This part spreads 30 wire claws behind a beach drawing rover and lets each follow the sand. One is needed a year, and there is no money for a mould.

Distances run backward from the lift pivot, along a plane that slopes 4 degrees down and passes 32 mm below the pivot. That plane is your underside. The carrier holds you by two M5 bolts at 94 mm, 82 mm each side of the middle. A lifting eye has an M5 bolt at 203 mm on the middle line. A weight, 112 mm wide, is strapped on at 138 mm with 20 mm webbing. A flat 5 mm polypropylene stiffener is welded to your top. It runs round the bolts, along the middle line, and across you in an 8 mm wide arc, from 224 mm at the middle to 270 mm at the edges.

The claws are 2 mm wire at 25.5 mm pitch. Each hooks through you from behind, about 395 mm back and 42 mm above level sand, and hangs straight down. Coated wire binds it to you from 4 to 14 mm below the hook. Each presses on the sand with 0.3 N. Salt water and sun are constant.

Each claw needs its own spring, so I make a fan of 30 tines in 5 mm polypropylene, which bends often without cracking and ignores salt water. Sunlight will age it, so I treat it as a wearing part. It is laser-cut flat.

The tines are 8 mm wide, measured straight across the rake. The outermost slant by 32 degrees, which leaves them 6.8 mm wide until they straighten near the claws. They start close together in a solid web at the bolts and spread to the claws' pitch. An 8 mm cross rib, doubled by the stiffener's arc, ties them partway. Beyond it a middle tine is about 167 mm long and gives 4 mm under 0.3 N, enough to ride over small bumps.

All ends are bent hot over one form, by 86 degrees. With the 4 degree slope, the 29 mm legs stand upright. A 2.1 mm hole in each takes the claw's hook. Two slots, 26 × 5 mm, pass the weight's webbing, and their ends are round so that no crack starts there.

The model, in build123d:

```python
"""Rake. z = 0 is the fan's underside."""

from math import cos, radians, sin
from build123d import *

BAR = 20
HALF = BAR / 2
ALONG = 19
M5 = 5.5
WEBBING_T = 1.2
DROOP = 4
CARRIER_Y = 82
CARRIER_SIDE = 45
REAR_BAR_U = BAR + CARRIER_SIDE
TINES = 30
TINE_PITCH = 25.5
TINE_W = 8
RAKE_T = 5
FAN_APEX, ROOT_U, WEB_U, WEB_EDGE_U, TONGUE_U, KINK_U, BEND_U = -221, 50, 104, 148, 184, 364, 378
RIB_U = 224
RIB_EDGE_U = 270
RIB_W = 8
RIB_BLEND = 4
TINE_BEND_R, TINE_BEND, TINE_LEG = 12, 90 - DROOP, 29
RAKE_BOLT_U, EYE_U = REAR_BAR_U + HALF + ALONG, 222
CLAW_D = 2
CLAW_DOWN = 5
BALLAST_U = 138
BALLAST = (82, 112, 30)
BALLAST_STRAP_W = 20
Z = Vector(0, 0, 1)
CUT = Mode.SUBTRACT


def rod(start, along, d, length, mode=Mode.ADD):
    add(Solid.make_cylinder(d / 2, length, Plane(start, z_dir=along)), mode=mode)


TINE_YS = [(k - (TINES - 1) / 2) * TINE_PITCH for k in range(TINES)]
FAN_Y = TINE_YS[-1]


def fan(u, y, out=0):
    """Where the tine that ends at y passes u; out is measured from its middle, toward +y."""
    return u, y * (u - FAN_APEX) / (KINK_U - FAN_APEX) + out


def both_sides(half):
    return half + [(u, -y) for u, y in reversed(half)]


def cross_rib():
    with BuildSketch() as outline:
        with BuildLine():
            for u in (-RIB_W / 2, RIB_W / 2):
                end = fan(RIB_EDGE_U + u, FAN_Y, TINE_W / 2)
                ThreePointArc(end, (RIB_U + u, 0), (end[0], -end[1]))
            for s in (-1, 1):
                Line(*[fan(RIB_EDGE_U + u, s * FAN_Y, s * TINE_W / 2) for u in (-RIB_W / 2, RIB_W / 2)])
        make_face()
    return outline.sketch


WEB = [fan(ROOT_U, FAN_Y, TINE_W / 2), fan(WEB_EDGE_U, FAN_Y, TINE_W / 2), fan(WEB_U, 6.5 * TINE_PITCH)]
RAKE_BOLTS = [(RAKE_BOLT_U, -CARRIER_Y), (RAKE_BOLT_U, CARRIER_Y), (EYE_U - ALONG, 0)]
STRAP_SLOT_Y = BALLAST[1] / 2 + WEBBING_T / 2


def rake_plan(end):
    """The fan, with its tines running out straight to u = end."""
    with BuildSketch() as outline:
        Polygon(*both_sides(WEB + [fan(WEB_U, 4.5 * TINE_PITCH), fan(TONGUE_U, 4.5 * TINE_PITCH), fan(TONGUE_U, TINE_PITCH / 2), fan(RIB_U, TINE_PITCH / 2)])[::-1], align=None)
        for y in TINE_YS:
            Polygon(fan(ROOT_U, y, -TINE_W / 2), (KINK_U, y - TINE_W / 2), (end, y - TINE_W / 2), (end, y + TINE_W / 2), (KINK_U, y + TINE_W / 2), fan(ROOT_U, y, TINE_W / 2), align=None)
        add(rib := cross_rib())
        fillet([v for v in outline.vertices() if rib.distance_to(v) < 0.01 and abs(v.Y) < fan(v.X, FAN_Y)[1]], RIB_BLEND)  # the slots between the tines end round at the cross rib
        with Locations(RAKE_BOLTS):
            Circle(M5 / 2, mode=CUT)
        with Locations((BALLAST_U, -STRAP_SLOT_Y), (BALLAST_U, STRAP_SLOT_Y)):
            SlotOverall(BALLAST_STRAP_W + 6, RAKE_T, mode=CUT)
    return outline.sketch


TINE_END = Plane((BEND_U + (TINE_BEND_R + RAKE_T) * sin(radians(TINE_BEND)), 0, (TINE_BEND_R + RAKE_T) * cos(radians(TINE_BEND)) - TINE_BEND_R),
                 x_dir=(sin(radians(TINE_BEND)), 0, cos(radians(TINE_BEND))), z_dir=(-cos(radians(TINE_BEND)), 0, sin(radians(TINE_BEND))))

with BuildPart() as part:
    extrude(rake_plan(BEND_U), RAKE_T, dir=Z)
    with BuildPart(mode=Mode.PRIVATE) as tip:
        with BuildSketch(Plane.XZ):
            with BuildLine():
                bends = [JernArc((BEND_U, z), (1, 0), TINE_BEND_R + z, -TINE_BEND) for z in (0, RAKE_T)]
                leg = bends[0] % 1 * TINE_LEG
                Polyline(bends[0] @ 1, bends[0] @ 1 + leg, bends[1] @ 1 + leg, bends[1] @ 1)
                Line((BEND_U, 0), (BEND_U, RAKE_T))
            make_face()
        extrude(amount=TINE_W / 2, both=True)
        rod(TINE_END.from_local_coords((0, 0, -CLAW_DOWN)), -TINE_END.x_dir, CLAW_D + 0.1, RAKE_T, CUT)
    with Locations([(0, y, 0) for y in TINE_YS]):
        add(tip.part)

result = part.part
```
